A 5.0 t generator set hangs from two lifting legs behind its canopy's posts, and this part forms a leg's outer face and sides; two a set make 400 a year. Measured up from the deck and inward from the canopy's outer face, it stands on a foot plate at 12 mm and is closed by a plate 180 mm wide and 4 mm thick at 48 mm, which has a 70 mm window at the stop button's height; the lifting eye's cheeks join it from 1,605 mm up, and the post has its skin's back at 1.5 mm, its top flange at 1,859.5 mm and side flanges 247 mm apart, with M8 joints and, at 55 mm, cleats to this part. One leg lets a stop button's 80 mm cup through at 1,140 mm, with nuts 10 mm wide on a 98 mm circle reaching 6 mm in; at twice the set's weight the leg is pulled with 49 kN, along a line 100 to 121 mm in.

The leg must fit inside a sheet-metal post and still carry 49 kN. I fold a channel from 4 mm S355, 180 mm wide, 43 mm deep and 1,845 mm long; with the closing plate it becomes a box.

The width matches that plate and leaves 33.5 mm on each side for the post's M8 joints. The web stands 5 mm behind the outer face, clear of the post's skin, and the top ends 2.5 mm below the post's flange.

The button's cup and nuts would hit the web, so it has a 116 mm hole, 4 mm clear of the nuts. Both uprights have it, which keeps them one part.

Beside the hole about 530 mm² of the channel remain. Alone they would take the straight pull with 49,000 / 530 = 92 MPa. The pull acts well inboard of the box, however, and bends it. At the hole it runs about 112 mm in, 79 mm from the centroid of what remains of channel and plate (970 mm², 320,000 mm⁴). The web, 28.4 mm from that centroid, is bent with 49,000 × 79 × 28.4 / 320,000 = 344 MPa of compression, less 49,000 / 970 = 51 MPa of straight pull: I estimate 290 MPa in all, to be tested by a proof lift. That is beyond yield for S235, and leaves S355 about 60 MPa.

The model, in build123d:

```python
"""Portal upright."""

import math
from build123d import *

DECK = 400  # top of the skid, foot of the canopy
POST_H = 1865
SKIN, SKIN_BEND = 1.5, 2.5  # sheet and inner bend radius
STOP_Z = 1540
STOP_D = 112
UPRIGHT_W, UPRIGHT_IN, UPRIGHT_DEPTH, UPRIGHT_T, UPRIGHT_BEND, SPREADER_T = 180, 5, 48, 4, 8, 4
PORTAL_FOOT = (220, 125, 12)
UPRIGHT_TOP = POST_H - 2 * SPREADER_T
PLANES = {"X": Plane.YZ, "Y": Plane.XZ, "Z": Plane.XY}
RIGHT, FAR, UP = Vector(1, 0, 0), Vector(0, 1, 0), Vector(0, 0, 1)
WAYS = {"X": RIGHT, "Y": FAR, "Z": UP}
CUT = Mode.SUBTRACT


def rounded_path(points, radii, closed):
    """Lines through the points, with an arc of the given radius at each corner."""
    corners = []
    for k, (here, radius) in enumerate(zip(points, radii)):
        if not radius:
            corners.append((here,))
            continue
        back, ahead = (points[k - 1] - here).normalized(), (points[(k + 1) % len(points)] - here).normalized()
        half = math.acos(back.dot(ahead)) / 2
        crown = here + (back + ahead).normalized() * (radius / math.sin(half) - radius)
        corners.append((here + back * radius / math.tan(half), crown, here + ahead * radius / math.tan(half)))
    edges = []
    for corner, following in zip(corners, corners[1:] + [corners[0] if closed else corners[-1]]):
        if len(corner) == 3:
            edges.append(Edge.make_three_point_arc(*corner))
        if (following[0] - corner[-1]).length > 1e-6:
            edges.append(Edge.make_line(corner[-1], following[0]))
    return Wire(edges)


def outline(points):
    """A sketch with corners (u, v) or (u, v, radius)."""
    return Face(rounded_path([Vector(*p[:2]) for p in points], [p[2] if len(p) > 2 else 0 for p in points], True))


def symmetric(half):
    """The corners of one half, followed by their mirror image."""
    return [*half, *((-p[0], *p[1:]) for p in reversed(half))]


def disc(d, bore=0):
    return Face(Wire.make_circle(d / 2), [Wire.make_circle(bore / 2)] if bore else [])


def pattern(sketch, places):
    return [Pos(*place) * sketch for place in places]


def pad(axis, sketches, start, end, mode=Mode.ADD):
    """Extrudes one sketch or several along an axis, from start to end."""
    place = Pos(WAYS[axis] * start) * PLANES[axis].location
    faces = [place * sketch for sketch in (sketches if isinstance(sketches, list) else [sketches])]
    extrude(faces, amount=abs(end - start), dir=WAYS[axis] * math.copysign(1, end - start), mode=mode)


def pocket(axis, sketches, start, end):
    pad(axis, sketches, start, end, CUT)


def drill(axis, places, d, start, end):
    pocket(axis, pattern(disc(d), places), start, end)


def folded_section(line, t, radius):
    """The section of a folded sheet: its metal lies left of the line, and each corner is a bend."""
    points = [Vector(*p) for p in line]
    ways = [(b - a).normalized() for a, b in zip(points, points[1:])]
    face, back = [], []
    for point, before, after in zip(points, [ways[0], *ways], [*ways, ways[-1]]):
        behind = point + UP.cross(before + after) * t / (1 + before.dot(after))
        bend = before.cross(after).Z
        radii = (0, 0) if abs(bend) < 1e-9 else (radius + t, radius) if bend > 0 else (radius, radius + t)
        face.append((point.X, point.Y, radii[0]))
        back.append((behind.X, behind.Y, radii[1]))
    return outline(face + back[::-1])


def fold(axis, line, start, end, t=SKIN, radius=None):
    """Sheet folded about an axis. Two folds that share a face make a tray with open corners."""
    pad(axis, folded_section(line, t, radius or (SKIN_BEND if t == SKIN else t)), start, end)


half = UPRIGHT_W / 2
with BuildPart() as upright:
    fold("Z", symmetric([(-half, UPRIGHT_DEPTH), (-half, UPRIGHT_IN)]), PORTAL_FOOT[2], UPRIGHT_TOP, UPRIGHT_T, UPRIGHT_BEND)
    drill("Y", [(0, STOP_Z - DECK)], STOP_D + 4, UPRIGHT_IN, UPRIGHT_IN + UPRIGHT_T)

result = upright.part
```
